- Top plate of a mower's cutter housing. Datum: x from the middle, y back from the inside of the front wall.
- Walls, 3 mm thick, stand below it. Inside corners: (±230, 0), (±322, 92), (322, 334), (−92, 554), (−230, 554), (−322, 462).
- Two blade motors of about 6 kg at (147, 200) and (−147, 354): 70 mm pilot, four M8 on a 110 mm circle at 45°, 3,600 rpm. Two ribs stiffen the plate beside them.
- Clippings leave through the slanted wall. A rubber curtain 330 mm wide must hang 55 mm outside it, centred 187 mm along from (322, 334), on six M6 screws 55 mm apart and 23 mm below the plate's top. Behind it the wall has two windows, 150 mm wide and 60 mm high, 16 mm apart about the curtain's middle; their top edge is 13 mm below the plate's top.
- A stalk guard needs M5 threads at (±95, 21) and (±95, 107).
- Stones, wet grass. 40 a year.

The plate closes the housing, seats both motors and has to hold a curtain out in the air. All three can come from one sheet: S235, 3 mm, laser-cut with a single bend.

**Outline.** It follows the walls' outsides, 3 mm beyond the given corners, so the plate lies on the walls' top edges and the seam runs round the outside.

**Outlet.** Past the slanted wall the sheet runs on as a hood 330 mm wide and turns down in a 35 mm lip. The lip's outer face is 55 mm off the wall, which leaves 52 mm for clippings to fall behind the curtain. A separate bracket would need another weld just where wet grass collects.

The windows reach to within 7 mm of the hood's ends. If these were open, a stone off the 320 mm blades could fly out slantwise beside the curtain, at up to 60 m/s. So a 3 mm steel cheek closes each end from wall to lip, welded all round to leave no crevice for wet grass. It reaches 77 mm below the plate's top. That is 4 mm below the windows, and 3 mm clear of the ramp of the housing's skid, which rises to 80 mm below the top at the end near (322, 334).

Below the cheeks rubber has to take over, and without it the outlet isn't safe. The curtain's designer is asked for two flaps of 4 mm rubber, one on the outside of each cheek, from 53 mm below the plate's top to 120 mm, as low as the curtain. Each is clamped under a steel strip by two M6 screws, 14 and 41 mm from the wall and 65 mm below the top. One flap is 55 mm wide. The one near (322, 334) is 80 mm wide and stands 25 mm past the lip: a slanting slot, 51 mm long from its wall edge, lets the skid's ramp through, and rubber still hangs under the ramp.

**Holes.** The pilots are 70.4 mm, with 9 mm holes for the M8 screws. The lip has six 8.7 mm holes, each cheek two, and the top four of 6.4 mm for pressed-in nuts, because 3 mm is too thin for good M6 and M5 threads.

The ribs give the stiffness against the blades' 60 Hz, so the plate can stay thin.

CAD program (build123d, mm):

```python
"""Deck. The top plate, as drawn in the machine: y = 0 lies 370 behind the inside of the front wall, and the plate's top is at z = 205. It runs on over the outlet as a hood, whose lip carries the curtain, and whose ends are closed by welded cheeks."""

from math import radians, tan
from build123d import *

CLEAR = {3: 3.4, 4: 4.5, 5: 5.5, 6: 6.6, 8: 9, 10: 11, 12: 13.5}  # clearance holes, ISO 273
CLINCH = {4: (5.4, 7.9, 2), 5: (6.4, 8.7, 2), 6: (8.7, 11, 4)}  # self-clinching nuts: hole, body, height
PLAY = 0.2
DECK_T, DECK_TOP, DECK_X, DECK_YS, DECK_CORNER = 3, 205, 322, (-370, 184), 92
OUTLET_X, OUTLET_ANGLE = -92, 28  # from here the rear wall slants forward toward +x, so that the clippings have room to fall
HOOD_AT, HOOD_OUT = 187, 55  # the hood over them: its middle along the slanted wall, and how far it holds its curtain off that wall
CHEEK_LOW, CHEEK_SCREWS = 128, (14, 41)  # the hood's cheeks: their lower edge, 3 above the skid's ramp, and how far off the wall the screws of their flaps stand
OUTLET_ENDS = [(DECK_X, DECK_YS[1] - (DECK_X - OUTLET_X) * tan(radians(OUTLET_ANGLE))), (OUTLET_X, DECK_YS[1])]
FRONT_WALL = [(-DECK_X, DECK_YS[0] + DECK_CORNER), (DECK_CORNER - DECK_X, DECK_YS[0]), (DECK_X - DECK_CORNER, DECK_YS[0]), (DECK_X, DECK_YS[0] + DECK_CORNER)]
BACK_WALL = [*OUTLET_ENDS, (DECK_CORNER - DECK_X, DECK_YS[1]), (-DECK_X, DECK_YS[1] - DECK_CORNER)]
CURTAIN_HEM = 12
FLAP_W = 55
FLAPS, CURTAIN_ZS = (8, 6), (168, 182)  # in front and at the outlet: flaps, with a screw over each, and the height of the screws
CURTAIN_SCREWS = [[(k - (count - 1) / 2) * FLAP_W for k in range(count)] for count in FLAPS]
GUARD_YS = (-335, -277)
GUARD_SCREWS = [(x, y) for x in (-95, 95) for y in (GUARD_YS[0] - 14, GUARD_YS[1] + 14)]
BLADES = [(147, -170), (-147, -16)]  # the swaths overlap by 26; the tips pass 12 apart, and 40 from the front and the rear wall
CUTTER_PCD = 110
CUTTER_PILOT = 70


def folded(panels, t, r):
    """A bent sheet of thickness t and inside radius r. The panels are the flats of one face, drawn to their sharp corners; the metal
    lies on the side from which the first runs anticlockwise, and each of the others begins with the edge by which it hangs on an earlier one."""
    loops = [[Vector(p) for p in panel] for panel in panels]
    edges = lambda loop: zip(loop, loop[1:] + loop[:1])
    normal = lambda loop: sum((a.cross(b) for a, b in edges(loop)), Vector()).normalized()
    on_line = lambda p, a, way: (p - a).cross(way).length < 1e-4
    flats, bends = [Face(Wire.make_polygon(loop)) for loop in loops], []
    for k in range(1, len(loops)):
        p, q = loops[k][:2]
        j, way = next((j, (b - a).normalized()) for j in range(k) for a, b in edges(loops[j]) if on_line(a, p, (q - p).normalized()) and on_line(b, p, (q - p).normalized()))
        if (q - p).dot(way) > 0:
            loops[k].reverse()
        n0, n1 = normal(loops[j]), normal(loops[k])
        angle, convex = n0.get_angle(n1), n0.cross(n1).dot(way) > 0
        setback = (r if convex else r + t) * tan(radians(angle / 2))
        inward = {j: n0.cross(way), k: way.cross(n1)}
        for i, into in inward.items():
            strip = [p + way * along + into * deep for along, deep in ((-2000, -0.1), (2000, -0.1), (2000, setback), (-2000, setback))]
            flats[i] = flats[i].cut(Face(Wire.make_polygon(strip))).faces()[0]
        bends.append((p, way, n0, n1, angle, convex, {i: p + into * setback for i, into in inward.items()}))
    solids = [Solid.extrude(flat, normal(loop) * t) for flat, loop in zip(flats, loops)]
    for p, way, n0, n1, angle, convex, tangents in bends:
        spans = [[(Vector(v) - p).dot(way) for v in flats[i].vertices() if on_line(Vector(v), at, way)] for i, at in tangents.items()]
        start = next(iter(tangents.values()))
        a, b = start + way * max(map(min, spans)), start + way * min(map(max, spans))
        solids.append(Solid.revolve(Face(Wire.make_polygon([a, b, b + n0 * t, a + n0 * t])), angle, Axis(start + n0 * (-r if convex else r + t), n0.cross(n1))))
    return solids[0].fuse(*solids[1:], tol=1e-5).clean()


def folded_section(points, x0, x1, t, r):
    """A sheet that is bent about x only, from its section (y, z); the metal lies to the left of the section's way."""
    return folded([[(x0, *a), (x1, *a), (x1, *b), (x0, *b)] for a, b in zip(points, points[1:])], t, r)


def apron(start, end, along, z):
    """The outside of a wall of the deck, so far along it and at the height z: x along it, y up."""
    way = (Vector(end) - Vector(start)).normalized()
    return Plane(Vector(*start, z) + way * along, way, (way.Y, -way.X, 0)).offset(DECK_T)


OUTLET_WALL = apron(*OUTLET_ENDS, HOOD_AT, CURTAIN_ZS[1])
APRONS = [apron(*FRONT_WALL[1:3], DECK_X - DECK_CORNER, CURTAIN_ZS[0]), OUTLET_WALL.offset(HOOD_OUT)]  # the seats of the curtains

top, half, low = DECK_TOP - CURTAIN_ZS[1], FLAPS[1] * FLAP_W / 2, CHEEK_LOW - CURTAIN_ZS[1]
with BuildPart() as deck:
    with BuildSketch(Plane.XY.offset(DECK_TOP)) as plan:
        Polygon(*FRONT_WALL, *BACK_WALL, align=None)
        fillet(plan.vertices(), DECK_T)
        offset(amount=DECK_T)
    extrude(amount=-DECK_T)
    with Locations(OUTLET_WALL):
        add(folded_section([(top, -DECK_T), (top, HOOD_OUT), (-CURTAIN_HEM, HOOD_OUT)], -half, half, DECK_T, DECK_T))
        with Locations(*[(side * (half + DECK_T / 2), low, 0) for side in (1, -1)]):  # the cheeks keep stones from flying out beside the curtain
            Box(DECK_T, top - low, HOOD_OUT, align=(Align.CENTER, Align.MIN, Align.MIN))
        with Locations(*[(0, low + CURTAIN_HEM, out) for out in CHEEK_SCREWS]):  # through both cheeks, for the nuts of their flaps
            Cylinder(CLINCH[6][0] / 2, 2 * half + 4 * DECK_T, rotation=(0, 90, 0), mode=Mode.SUBTRACT)
    with BuildSketch(APRONS[1]):
        with Locations(*[(x, 0) for x in CURTAIN_SCREWS[1]]):
            Circle(CLINCH[6][0] / 2)
    extrude(amount=-DECK_T, mode=Mode.SUBTRACT)
    with Locations(*[(*blade, DECK_TOP) for blade in BLADES]):
        Hole(CUTTER_PILOT / 2 + PLAY, DECK_T)
        with PolarLocations(CUTTER_PCD / 2, 4, 45):
            Hole(CLEAR[8] / 2, DECK_T)
    with Locations(*[(*at, DECK_TOP) for at in GUARD_SCREWS]):
        Hole(CLINCH[5][0] / 2, DECK_T)

result = deck.part
```
